In the wheeled turret of a robot mop, an upright shaft drives a level axle at right angles. Design the small gear on the shaft. Distances run upward from the point where the two axes cross.

- Shaft end: 2.5 mm across from 7.6 to 12.5 mm, where a 4 mm shoulder begins. A knurl 0.15 mm over size lies between 8.2 and 11.9 mm.
- Mating wheel: acetal, 30 straight bevel teeth, module 0.7 at the large end, 20°, shift -0.3.
- Reduction 2.5:1.
- The turret turns on the shaft just above; its bearing ends at 12.8 mm. When the robot is lifted, the turret's 0.5 N hangs on this gear.
- 300 rpm; 90 mN m at stall.
- Damp air from a wet pad below, light grease.
- 100,000 pieces a year, fitted without glue.

With 30 teeth on the wheel, 2.5:1 gives 12 here. So few teeth would be undercut, so the profile is shifted by +0.3 to match the wheel's -0.3.

The mate is acetal, so this gear is moulded in PA6; the unlike pair wears better. Nylon swells in damp air, but on a gear only 8.4 mm in pitch diameter the growth is small, and the teeth are thinned by 0.08 mm.

The teeth run from 7.56 to 10.5 mm, the outer 28% of the cone. Nearer the crossing point, too little plastic would be left round the bore; at this small end there is about 1.3 mm.

Above the teeth a plain hub, 6.4 mm across, reaches the shoulder at 12.5 mm. It makes the bore nearly 5 mm long, so that it covers the whole knurl. Its flat top also carries the turret when the robot is lifted, with 0.3 mm of play in running.

CAD program (CadQuery, mm):

```python
"""Bevel pinion."""

import math
import cadquery as cq

DRAFT = 1
AXLE_Z = 16
TIP_D = 2.5  # the shaft's end, on which the hub is pressed up to the shoulder
PRESS = 0.04  # interference of a hub or pin
SHIFT = 0.3
THINNING = 0.08  # off each tooth, for backlash
PRESSURE_ANGLE = 20
GEAR_HUB_D = 6.4
BEVEL_MODULE = 0.7
BEVEL_TEETH = (12, 30)
BEVEL_TOE = 0.72  # the teeth's small end, as a share of the cone
BEVEL_HEEL = BEVEL_MODULE * BEVEL_TEETH[1] / 2  # the large wheel's pitch radius
BEVEL_HUB_TOP = 28.5


def lean(height, angle=DRAFT):
    """What a drafted wall leans over that height."""
    return abs(height) * math.tan(math.radians(angle))


def turned(corners):
    """A section revolved about z."""
    return cq.Workplane("XZ").polyline(corners).close().revolve(360, (0, 0, 0), (0, 1, 0))


def post(d, height, angle=DRAFT):
    """A drafted boss or core pin of diameter d at z = 0; it hangs down if the height is negative."""
    return turned([(0, 0), (d / 2, 0), (d / 2 - lean(height, angle), height), (0, height)])


def flank(module, teeth, shift, thinning=THINNING):
    """One involute flank of a tooth on +x, from the root circle to the tip, as (radius, angle in radians)."""
    alpha, pitch_r = math.radians(PRESSURE_ANGLE), module * teeth / 2
    base, root, tip = pitch_r * math.cos(alpha), pitch_r - (1.25 - shift) * module, pitch_r + (1 + shift) * module
    at_base = (math.pi / 2 + 2 * shift * math.tan(alpha) - thinning / module) / teeth + math.tan(alpha) - alpha
    start = max(base, root + 0.1)
    radii = [start + (tip - start) * share for share in (0, 0.1, 0.35, 0.65, 1)]
    points = [(r, at_base - math.tan(math.acos(base / r)) + math.acos(base / r)) for r in radii]
    return [(root, points[0][1]), *points] if start == base else [(root, points[0][1]), *points[1:]]


def shaft_hole(d, low, high):
    """A bore with a lead-in at both ends."""
    r = d / 2
    return turned([(0, low), (r + 0.25, low), (r, low + 0.3), (r, high - 0.3), (r + 0.25, high), (0, high)])


def bevel(teeth, mate, shift, thinning, blank):
    """Straight bevel teeth on their root cone, trimmed to the blank's section. The apex is the origin, the back faces +z."""
    cone, reach = math.atan2(teeth, mate), BEVEL_MODULE * math.hypot(teeth, mate) / 2
    virtual = teeth / math.cos(cone)
    side, pitch_r = flank(BEVEL_MODULE, virtual, shift, thinning)[-5:], BEVEL_MODULE * virtual / 2
    root_cone = cone - math.atan((1.25 - shift) * BEVEL_MODULE / reach)
    profiles = []
    for share in (0.55, 1.2):
        back_cone = cq.Plane(
            origin=(share * reach * math.sin(cone), 0, share * reach * math.cos(cone)),
            xDir=(math.cos(cone), 0, -math.sin(cone)),
            normal=(math.sin(cone), 0, math.cos(cone)),
        )
        left, right = ([(share * (r * math.cos(a) - pitch_r), share * way * r * math.sin(a)) for r, a in side] for way in (1, -1))
        foot = -share * (1.7 - shift) * BEVEL_MODULE
        profile = (
            cq.Workplane(back_cone)
            .moveTo(*left[0])
            .spline(left[1:], includeCurrent=True)
            .lineTo(*right[-1])
            .spline(right[-2::-1], includeCurrent=True)
            .lineTo(foot, 0.9 * right[0][1])
            .lineTo(foot, 0.9 * left[0][1])
            .close()
        )
        profiles.append(profile.val())
    tooth = cq.Solid.makeLoft(profiles, True)
    ring = cq.Workplane("XY").polarArray(0, 0, 360, teeth).eachpoint(lambda loc: tooth.moved(loc))
    root = turned([(0, 1), (math.tan(root_cone), 1), (2 * reach * math.tan(root_cone), 2 * reach), (0, 2 * reach)])
    return (
        root.rotate((0, 0, 0), (0, 0, 1), 180 / teeth)
        .union(ring)
        .intersect(turned(blank).rotate((0, 0, 0), (0, 0, 1), 180 / teeth))
    )


toe, top = BEVEL_TOE * BEVEL_HEEL, BEVEL_HUB_TOP - AXLE_Z
pinion = (
    bevel(*BEVEL_TEETH, SHIFT, THINNING, [(0, toe), (6, toe), (6, BEVEL_HEEL), (0, BEVEL_HEEL)])
    .union(post(GEAR_HUB_D, top - BEVEL_HEEL).translate((0, 0, BEVEL_HEEL)))
    .cut(shaft_hole(TIP_D - PRESS, toe, top))
)

result = pinion
```
